- Joins a rotor motor to the end of a drone's arm and roofs the wiring there.
- Datum: rotor axis on arm axis; x outward, z up, mm.
- Arm: 40 mm tube ending at x −44, with a 5.2 mm hole in its top at x −77 to stop it turning. A separate cap clamps it from below.
- Motor: seat at z 31, leaning 3° inward; four M4 on a 56 circle; a 36 mm pilot 3 deep, with a shaft end reaching 4.5 below the seat; phase wires 31 inboard of the axis.
- Controller: reaches up to z 19 (its fins, beyond x 56, to z 22.5), under this part from x −9 (90 wide) and in the open beyond x 26; hangs by M3 screws at (33, ±27).
- Lower cover: meets at z 0, M3 at (−12, ±43).
- Loads: 215 N lift and 9.9 N m at peak.
- Spray and knocks. 20,000 a year.

One casting does three jobs here: motor seat, arm clamp and roof. At 20,000 a year, die-cast A380 gives the shape directly, and only the screw and wire holes are drilled. It is tumbled and painted.

The body is a dome of 57 mm radius with 2.5 mm walls and a 4 mm top plate, square to the leaning rotor axis. A cup 6.5 mm deep takes the pilot, clears the shaft end and covers the lower bearing.

The half collar runs from the dome's inner wall, at x −51, back to x −96, so it wraps 45 mm of tube; two ribs bear on the last 7 mm. Peak lift acts 74 mm from the collar's middle, which makes 16 N m. Four M4 screws at y ±26 clamp the cap, with 0.5 mm left open on each side of the joint so that the tube is gripped. A cast pin enters the tube's hole and keeps the rotor from tilting sideways round the arm.

The outboard notch leans 3.5° so that the die can shut there. Ribs tie the cover bosses to the dome.

The model, in FreeCAD:

```python
"""Motor mount."""

import math

import FreeCAD as App
import Part
from FreeCAD import Vector

ARM_D = 40
ARM_START = 44
CANT = 3  # the rotors lean inward
CAST_DRAFT = 2
WALL = 2.5
SHUT_OFF = 3.5
CLAMP_GAP = 0.5
CLAMP_WALL = 3.5
KEY_D = 5
POD_R = 57
POD_TOP = 31
POD_PLATE = 4
DOME = [(POD_R, 0), (55.5, 17, 22), (46.5, 34)]
COLLAR_X, COLLAR_SCREWS, COLLAR_Y, COLLAR_KEY = -96, (-88, -66), 26, -77
COVER_SCREWS = [(-12, 43), (-12, -43)]
MOTOR_CIRCLE, PHASE_X, PHASE_D, PILOT_D = 56, -31, 14, 36
CASE_X = 26
CASE_END = 78
CASE_H = 19
CASE_REAR = [(33, 27), (33, -27)]
UP, DOWN = Vector(0, 0, 1), Vector(0, 0, -1)


def tan(angle):
    return math.tan(math.radians(angle))


def polar(r, angle):
    return r * math.cos(math.radians(angle)), r * math.sin(math.radians(angle))


def bolt_circle(d, count=4, first=45):
    return [polar(d / 2, first + k * 360 / count) for k in range(count)]


def frame(u0, u1, v0, v1, z):
    """A level rectangle."""
    return Part.makePolygon([Vector(u0, v0, z), Vector(u1, v0, z), Vector(u1, v1, z), Vector(u0, v1, z), Vector(u0, v0, z)])


def pad(u0, u1, v0, v1, z, depth, way=UP):
    """A rectangle drawn up or down from its level, narrowing by the draft."""
    t = depth * tan(CAST_DRAFT)
    root = frame(u0, u1, v0, v1, z)
    tip = frame(u0 + t, u1 - t, v0 + t, v1 - t, z + way.z * depth)
    return Part.makeLoft([root, tip], True, True)


def post(at, d, height, draft=0, way=UP):
    """A round boss or hole, d across at its root and narrowing by the draft."""
    if draft:
        return Part.makeCone(d / 2, d / 2 - height * tan(draft), height, Vector(*at), way)
    return Part.makeCylinder(d / 2, height, Vector(*at), way)


LEAN = App.Rotation(Vector(0, 1, 0), -CANT)


def spot(x=0, y=0, z=0):
    """A point given from the centre of the motor's face."""
    return [round(v, 4) for v in LEAN.multVec(Vector(x, y, POD_TOP + z))]


def saddle(x0, x1):
    """The solid half round that an arm is bored out of, with draft on its ends."""
    r = ARM_D / 2 + CLAMP_WALL
    bar = Part.makeCylinder(r, x1 - x0 + 2, Vector(x1 + 1, 0, 0), Vector(-1, 0, 0))
    return bar.common(pad(x0, x1, -r - 5, r + 5, CLAMP_GAP, r + 1))


def pod_body(profile, face, wall=0, plate=0):
    """The dome, closed by a face that is square to the rotor's axis; with walls, the room inside."""
    rim, shoulder, end = profile
    steep = math.hypot(1, (shoulder[0] - end[0]) / (shoulder[1] - end[1]))
    low = Vector(rim[0] - wall, 0, 0)
    corner = Vector(shoulder[0] - wall, 0, shoulder[1] * (1 - wall / 60))
    high = Vector(end[0] - wall * steep, 0, end[1])
    radius = shoulder[2] - wall

    # the shoulder's arc
    come = (corner - low).normalize()
    go = (high - corner).normalize()
    half = come.getAngle(go) / 2
    start = corner - come * (radius * math.tan(half))
    stop = corner + go * (radius * math.tan(half))
    middle = corner + (go - come).normalize() * (radius / math.cos(half) - radius)

    wire = Part.Wire([
        Part.makePolygon([stop, high, Vector(0, 0, end[1]), Vector(0, 0, 0), low, start]),
        Part.Arc(start, middle, stop).toShape(),
    ])
    body = Part.Face(wire).revolve(Vector(0, 0, 0), UP, 360)
    below = Part.makeBox(200, 200, 100 + face - plate, Vector(-100, -100, -100))
    return body.common(below.rotated(Vector(0, 0, 0), Vector(0, 1, 0), -CANT))


def case_notch():
    """The opening that the controller takes out of the dome."""
    side = [(CASE_X - 0.3, -1), (CASE_X - 0.3 + (CASE_H + 1) * tan(SHUT_OFF), CASE_H), (CASE_END, CASE_H), (CASE_END, -1)]
    points = [Vector(x, -100, z) for x, z in side]
    return Part.Face(Part.makePolygon(points + points[:1])).extrude(Vector(0, 200, 0))


COLLAR_BOSS = 12
CUP_DEPTH = 6.5
CUP_X = spot(z=-2)[0]


def mount_casting():
    inside = []
    for side in (-1, 1):
        inside.append(pad(-60, -43, side * 13 - 2, side * 13 + 2, POD_TOP, 18, DOWN))
    for x, y in COVER_SCREWS:
        inside.append(post((x, y, POD_TOP), 9.5, POD_TOP, CAST_DRAFT, DOWN))
        inside.append(pad(x - 1.8, x + 1.8, *sorted((y, 1.4 * y)), POD_TOP, POD_TOP - 4, DOWN))
    for x, y in CASE_REAR:
        inside.append(post((x, y, POD_TOP + 2), 9, POD_TOP + 2 - CASE_H, CAST_DRAFT, DOWN))
    inside.append(post((CUP_X, 0, POD_TOP), PILOT_D + 8, CUP_DEPTH + 3, 4, DOWN))
    inside = inside[0].multiFuse(inside[1:]).common(pod_body(DOME, POD_TOP, 1, 1))

    mount = pod_body(DOME, POD_TOP).fuse(saddle(COLLAR_X, -ARM_START + 2))
    mount = mount.cut(pod_body(DOME, POD_TOP, WALL, POD_PLATE))
    mount = mount.cut(case_notch())
    mount = mount.fuse(inside)

    collar = []
    for x in COLLAR_SCREWS:
        for side in (-1, 1):
            collar.append(post((x, side * COLLAR_Y, CLAMP_GAP), 10.5, COLLAR_BOSS, CAST_DRAFT))
            collar.append(pad(x - 2, x + 2, *sorted((side * 15, side * COLLAR_Y)), CLAMP_GAP, COLLAR_BOSS))
    mount = mount.multiFuse(collar)

    # the bore for the arm, and the pin that clocks it
    x0, x1 = COLLAR_X - 1, -ARM_START + 4
    mount = mount.cut(Part.makeCylinder(ARM_D / 2, x1 - x0, Vector(x1, 0, 0), Vector(-1, 0, 0)))
    mount = mount.fuse(post((COLLAR_KEY, 0, ARM_D / 2 + 0.5), KEY_D + 0.1, 2.2, 5, DOWN))

    mount = mount.cut(post((CUP_X, 0, POD_TOP + 2), PILOT_D + 1.2, CUP_DEPTH + 2, 4, DOWN))  # takes the motor's pilot and covers its bearing
    return mount.removeSplitter()


axis = LEAN.multVec(DOWN)
mount = mount_casting()
for x in COLLAR_SCREWS:
    for side in (-1, 1):
        mount = mount.cut(post((x, side * COLLAR_Y, CLAMP_GAP), 4, COLLAR_BOSS))
mount = mount.cut(post(spot(PHASE_X, 0, 1), PHASE_D, POD_PLATE + 2, way=axis))
for x, y in bolt_circle(MOTOR_CIRCLE):
    mount = mount.cut(post(spot(x, y), 4.5, POD_PLATE, way=axis))
for x, y in COVER_SCREWS:
    mount = mount.cut(post((x, y, 0), 3, 10.5))
    mount = mount.cut(post((x, y, 0), 2.5, 12.3))
for x, y in CASE_REAR:
    mount = mount.cut(post((x, y, CASE_H), 3, 8))
    mount = mount.cut(post((x, y, CASE_H), 2.5, 9.3))

result = mount
Part.show(result)
```
